This arm raises the camera of a pipe robot. Two separate links keep the camera level. Positions are from the drive shaft's axis, with the arm folded.

- Shaft: 17 mm, with a vertical 6 mm cross hole.
- Camera carrier: a 10 mm pin, 306 mm ahead and 17 mm up, in a slot 34 mm wide whose floor is 12 mm below the pin and ends right under it, open to the rear.
- Robot deck: a slot 34 mm wide round the shaft, its floor 15 mm below the axis. The slot ends 35 mm ahead, where the deck rises to 1 mm below the axis.
- Swing: 45 degrees up. The arm itself must stop on that floor one degree later.
- A round cap 57 to 97 mm ahead stands 3 mm above the axis.
- A 27 mm tube lies across, over the slot, its middle 26 mm behind and 40 mm above the axis.
- A 4 mm cable is held under the arm 205 mm ahead.
- Load: 33 N at the pin, and 45 N m at the shaft in an overload.
- Wet and gritty; 100 a year.

At 100 a year a milled profile in aluminium 6061-T6 is enough, painted against the wet. It is 32 mm wide, 1 mm clear of each slot wall.

The back runs high and the belly is cut up over the cap and cable. Toward the hub the back slopes down, and at the stop it clears the tube by 1 mm. The shallowest part between the pivots is still about 18 mm deep. Some 200 mm from the pin an overload gives 45 x 200 / 306 = 29 N m there, or about 18 MPa.

The hub's 17 mm bore fits the shaft. A 6 mm reamed hole takes a 32 mm dowel, and an M8 thread above it takes a set screw that keeps the dowel in. The dowel carries 45 N m / 17 mm = 2.6 kN in shear, or 94 MPa.

A short tail behind the hub has a flat that meets the deck at 46 degrees. The front eye is bored 12 mm for plain bushes, and its 9 mm radius clears the carrier's floor by 3 mm. With the arm up, the belly passes the rear edge of that floor by 1 mm. An M4 thread below takes the cable clip. The brow has a shallow sunk field and a slot.

The part in build123d (millimetres):

```python
"""Lift arm, folded. x runs across, y to the rear, z up; the shaft's axis is at y = 185, z = 194."""

from math import acos, atan2, cos, degrees, hypot, sin
from build123d import *

PITCH = {2: 0.4, 2.5: 0.45, 3: 0.5, 4: 0.7, 5: 0.8, 6: 1, 8: 1.25}  # ISO 261, coarse
LEAD = 0.5  # lead-in chamfer of seats and shaft ends
RUN_OUT = 1  # of the drill, past a blind reamed hole
ARM_ROOT = (185, 194)
LIFT_REACH = (-306, 17)
ARM_TIP = (ARM_ROOT[0] + LIFT_REACH[0], ARM_ROOT[1] + LIFT_REACH[1])
LIFT_SWING = 45
LIFT_STOP, ARM_TAIL = LIFT_SWING + 1, (18, 30)  # there the arm's tail lands on the deck, so far behind the shaft
ARM_W = 32
ARM_EYE = 9
ARM_HUB = 14
ARM_KNEE = (-57, 236)
ARM_BUSH = 12
CROSS_PIN = 6
CROSS_PIN_L = 32
PIN_KEEPER = (8, 6)
CROSS_PIN_Z, PIN_SPOT = ARM_ROOT[1] - ARM_HUB + RUN_OUT, 9
ARM_BELLY = 216
CLIP_Y = -20
SLOT_FLOOR = 179
SHAFT_D = 17
SIDES = (1, -1)


def outline(plane, corners):
    """A closed outline. A third value at a corner is its chamfer, or, if negative, its radius."""
    with BuildSketch(plane) as sketch:
        area = sum(a[0] * b[1] - a[1] * b[0] for a, b in zip(corners, corners[1:] + corners[:1]))
        Polygon(*[c[:2] for c in corners][::1 if area > 0 else -1], align=None)
        for u, v, size in (c for c in corners if len(c) == 3):
            corner = sketch.vertices().sort_by_distance((u, v, 0))[0]
            chamfer(corner, size) if size > 0 else fillet(corner, -size)
    return sketch.sketch


def half_section(corners):
    """The section of a turned piece, from (diameter, z) corners."""
    return outline(Plane.XZ, [(c[0] / 2, *c[1:]) for c in corners])


def rounded(plane, u0, u1, v0, v1, radius):
    return outline(plane, [(u, v, -radius) for u, v in ((u0, v0), (u1, v0), (u1, v1), (u0, v1))])


def holes(places, *steps, lead=0):
    """Stepped holes, (diameter, depth) from the mouth inward, down the -z of each place."""
    corners, top = [(0, 0)], 0
    for d, depth in steps:
        corners += [(d + 2 * lead, 0), (d, -lead)] if lead and not top else [(d, -top)]
        corners, top = corners + [(d, -depth)], depth
    tool = Solid.revolve(half_section(corners + [(0, -top)]).face(), 360, Axis.Z)
    add([tool.moved(place) for place in places], mode=Mode.SUBTRACT)


def tapped(d, depth):
    """The steps of a blind tapped hole."""
    return (d, depth), (d - PITCH[d], depth + 2 * PITCH[d])


def reamed(d, depth):
    """The steps of a blind reamed hole."""
    return (d, depth), (round(d - (0.2 if d > 4 else 0.1), 1), depth + RUN_OUT)


def facing(point, z, x=None):
    """A place whose z axis points along z."""
    return Plane(point, x or ((1, 0, 0) if not z[0] else (0, 0, 1)), z).location


def across(side, x, y, z):
    """A place on one side, z outward and x up."""
    return facing((side * x, y, z), (side, 0, 0))


FLIP = Rot(180, 0, 0)


def tangent_point(centre, radius, point, hand):
    """Where a line from point touches a circle."""
    a = atan2(point[1] - centre[1], point[0] - centre[0]) + hand * acos(radius / hypot(point[0] - centre[0], point[1] - centre[1]))
    return centre[0] + radius * cos(a), centre[1] + radius * sin(a)


ARM_BROW = tangent_point(ARM_TIP, ARM_EYE, ARM_KNEE, 1)
ARM_BROW_ANGLE = degrees(atan2(ARM_KNEE[1] - ARM_BROW[1], ARM_KNEE[0] - ARM_BROW[0]))
ARM_BROW_PLANE = Plane(Pos(0, *ARM_BROW) * Rot(ARM_BROW_ANGLE, 0, 0))
ARM_RECESS, ARM_SLOT, ARM_SLOT_AT, ARM_CHAMFER = 1, 6, 49, 1
PIN_MOUTH = Pos(0, ARM_ROOT[0], CROSS_PIN_Z + CROSS_PIN_L + PIN_KEEPER[1])

(y, z), heel, chin = ARM_ROOT, (150, 201), (-52, ARM_BELLY)
back = [ARM_KNEE, (145, 234), (y + ARM_HUB, 217.5)]
belly = [heel, (118, 206), (79, 218), (68, 206), (50, 207), (33, ARM_BELLY), chin]
tail = [tuple(Vector(ARM_ROOT) + Vector(reach, SLOT_FLOOR - z).rotate(Axis.Z, LIFT_STOP))[:2] for reach in ARM_TAIL[::-1]]
hub_start = tangent_point(ARM_ROOT, ARM_HUB, tail[1], -1)
hub_end, eye_start = tangent_point(ARM_ROOT, ARM_HUB, heel, 1), tangent_point(ARM_TIP, ARM_EYE, chin, -1)
with BuildPart() as arm:
    with BuildSketch(Plane.YZ) as side:
        with BuildLine():
            Polyline(ARM_BROW, *back, *tail, hub_start)
            ThreePointArc(hub_start, (y, z - ARM_HUB), hub_end)
            Polyline(hub_end, *belly, eye_start)
            ThreePointArc(eye_start, (ARM_TIP[0] - ARM_EYE, ARM_TIP[1]), ARM_BROW)
        make_face()
        fillet([side.vertices().sort_by_distance((*p, 0))[0] for p in back + belly], 7)
        fillet(side.vertices().sort_by_distance((*tail[0], 0))[0], 2)
    extrude(amount=ARM_W / 2, both=True)
    chamfer([e for s in (0, -1) for e in arm.faces().sort_by(Axis.X)[s].edges()], ARM_CHAMFER)
    for at, d in ((ARM_ROOT, SHAFT_D), (ARM_TIP, ARM_BUSH)):
        holes([across(s, ARM_W / 2, *at) for s in SIDES], (d, ARM_W / 2), lead=LEAD)
    # spot face, thread and seat for the cross pin, its pilot hole drilled right through
    seat, (pilot, depth) = reamed(CROSS_PIN, PIN_KEEPER[1] + CROSS_PIN_L)
    holes([PIN_MOUTH * FLIP], (PIN_SPOT, ARM_HUB))
    holes([PIN_MOUTH], *tapped(PIN_KEEPER[0], PIN_KEEPER[1] + 2), seat, (pilot, depth + ARM_HUB))
    holes([Pos(-4, CLIP_Y, ARM_BELLY) * FLIP], *tapped(4, 8))
    # sunk field and slot in the brow
    extrude(rounded(ARM_BROW_PLANE, -9, 9, 14, 60, 4), -ARM_RECESS, mode=Mode.SUBTRACT)
    extrude(rounded(ARM_BROW_PLANE, -2.6, 2.6, ARM_SLOT_AT - 7, ARM_SLOT_AT + 7, 2.5), -ARM_SLOT, mode=Mode.SUBTRACT)

result = arm.part
```
